At the foot of a scissor lift, a roller runs on a flat track. Its pin also carries a hinged service prop, and keeps the roller from leaving the track.

Stack, from the arm's outer face:
- Inward: the arm's foot, 60 mm wide with 6 mm walls and reamed 25 mm holes. Between the walls turns a 42 mm roller with composite bushes for a 25 mm pin. The next arm is 30 mm beyond the foot.
- Outward: a 2 mm washer, then the 10 mm prop, free to swing. At 20 mm begins a fixed guide, 10 mm thick, with a 13 mm slot along the track.
- Load: 9.5 kN on the roller; or, with the deck empty and propped, 24 kN on the prop.
- The pin is fitted from outside on the bench, before the arm enters the slot at its open front end. It must come out for service, once the arm has been taken out the same way.
- 120 a year.

The prop, not the roller, sets the strength. Its 24 kN acts about 10 mm outside the middle of the foot's outer wall, so the pin bends with 0.24 kN m. At 24.85 mm diameter that is 159 MPa, which C45 carries well. The roller's 9.5 kN gives only about a third of it.

The pin is turned in one piece. A 35 mm head, 4 mm thick, keeps the prop on. From it a 12 mm peg runs 10 mm outward, of which 6.5 mm stand in the slot. The roller can then travel but not lift off, and 3.5 mm remain between head and guide.

Under the head the grip is 72.5 mm: foot, washer, prop and half a millimetre. A circlip groove follows after 0.8 mm of end play. The shank is induction-hardened and ground, because the bushes need a hard, smooth partner. Only head and peg are then zinc-plated, with the shank masked and later greased: soft zinc would wear off under the bushes and shorten their life.

The part in CadQuery (millimetres):

```python
"""Lower roller pin."""

import cadquery as cq

ARM = (140, 60, 8)
FOOT_PIN_D = 25
RUNNING = 0.15
CLIP = {25: (23.9, 1.2, 1.3, 3, 4.4), 35: (33, 1.5, 1.6, 3.9, 5.6), 40: (37.5, 1.75, 1.85, 4.4, 6), 50: (47, 2, 2.15, 5.1, 6.9)}  # DIN 471: groove, ring, groove width, breadth, lugs
PIN_HEAD, PIN_HEAD_OVER, PIN_TAIL, END_PLAY = 4, 10, 5, 0.8  # head's thickness, how much wider it is, shaft from the groove's start to the end chamfer
PEG_D = 12
PEG_L = 10
PROP_T = 10
PROP_GAP = 2
ROLLER_GRIP = ARM[1] + PROP_GAP + PROP_T + 0.5


def clip_groove(d, z, way=1):
    """Corners of a DIN 471 groove that starts at z, on a shaft of the true diameter d."""
    floor, _, width, *_ = CLIP[round(d)]
    return [(d / 2, z), (floor / 2, z), (floor / 2, z + way * width), (d / 2, z + way * width)]


def headed_pin_profile(size, grip, peg=False):
    """The head bears on z = 0; the circlip lies at the end of the grip. A peg runs in a roller guide."""
    d, head = size - RUNNING, (size + PIN_HEAD_OVER) / 2
    clip = -grip - END_PLAY
    tip = clip - PIN_TAIL - 1
    top = PIN_HEAD + PEG_L
    crown = [(PEG_D / 2, PIN_HEAD), (PEG_D / 2, top - 1), (PEG_D / 2 - 1, top), (0, top)] if peg else [(0, PIN_HEAD)]
    return [(0, tip), (d / 2 - 1, tip), (d / 2, tip + 1), *clip_groove(d, clip, -1)[::-1], (d / 2, 0), (head, 0), (head, PIN_HEAD - 1), (head - 1, PIN_HEAD), *crown]


profile = headed_pin_profile(FOOT_PIN_D, ROLLER_GRIP, peg=True)

result = cq.Workplane("XZ").polyline(profile).close().revolve(360, (0, 0, 0), (0, 1, 0))
```
